- A rover's front axle rocks 1.2° each way about a central pin. This part, one on each side 130 mm from the pin, holds the axle fore and aft while it rocks.
- Datum: the upright frame wall behind the axle, on this part's centre line, at the height of the frame's underside.
- The wall offers M5 threads 13 and 33 mm up. A screwdriver can come only from the front.
- The axle carries a grooved steel bobbin, 11 mm up. Its neck is 12 mm in diameter between 22 mm flanges, and the groove runs from 116.4 to 120.6 mm ahead of the wall.
- The bobbin moves 2.7 mm up and down and 0.3 mm sideways. The axle is fitted from below.
- Load: about 260 N forwards or backwards, when one wheel is driven against a kerb. A rolling blow is higher.
- Wet, dirty road air. 10 a year.

A box that reaches 120 mm from wall to bobbin is what a slice of 120 × 30 × 3 rectangular tube already is. I saw it 46 mm long from 6063-T6, mill one slot, drill two holes and anodise it.

The 3 mm front wall runs in the 4.2 mm groove with 0.6 mm of play either way. The slot is 14 wide for the 12 mm neck, which covers the sideways movement. It is open at the bottom, so the axle rises into it. It runs up to 40 mm, well past the bobbin, because the screwdriver must also pass through it to both screws.

The flanges overlap the slot by 4 mm on each side. 130 N on each lip, 5 mm from the side wall and over about 17 mm of length, bends it to some 26 MPa. The two side walls carry the load on to the frame, and the lips' bending with it: 130 N, 6.5 mm from the middle of each wall, makes some 33 MPa just behind the lip, and 12 MPa where it has spread over all 46 mm. 6063-T6 yields at about 170 MPa, so this holds. The rolling blow remains to be tested.

The model, in CadQuery:

```python
"""Axle guide."""

import cadquery as cq

BOX_Z0 = 64
TUBE, TUBE_WALL = (120, 30), 3  # rectangular tube, from which the guides are sliced
GUIDE_H = 46
GUIDE_SLOT = 14
GUIDE_TOP_SCREW_Z = 97
PLATE = 3
PROFILE = 20
FLOOR_TOP = BOX_Z0 + PLATE
LOW_Z = FLOOR_TOP + PROFILE / 2
CLEARANCE = {3: 3.4, 4: 4.5, 5: 5.5, 6: 6.6, 8: 9}

GUIDE_Z = BOX_Z0 + GUIDE_H / 2
GUIDE_HOLES = [(0, z - GUIDE_Z) for z in (LOW_Z, GUIDE_TOP_SCREW_Z)]


def make_axle_guide():
    """Its slot is open downward, and lets the driver through to both screws.

    The origin is the middle of the tube, 60 ahead of the brief's datum and 23 above it, with y forward and z up.
    The constants in Z are heights above the road, where the datum lies at 64.
    """
    slot = (
        cq.Workplane("XZ", origin=(0, TUBE[0] / 2, -GUIDE_H / 2))
        .slot2D(2 * (GUIDE_TOP_SCREW_Z - BOX_Z0) + GUIDE_SLOT, GUIDE_SLOT, 90)
        .extrude(TUBE_WALL)
    )
    return (
        cq.Workplane("XY")
        .rect(TUBE[1], TUBE[0])
        .rect(TUBE[1] - 2 * TUBE_WALL, TUBE[0] - 2 * TUBE_WALL)
        .extrude(GUIDE_H / 2, both=True)
        .copyWorkplane(cq.Workplane("XZ", origin=(0, -TUBE[0] / 2, 0)))
        .pushPoints(GUIDE_HOLES)
        .hole(CLEARANCE[5], TUBE_WALL)
        .cut(slot)
    )


result = make_axle_guide()
```
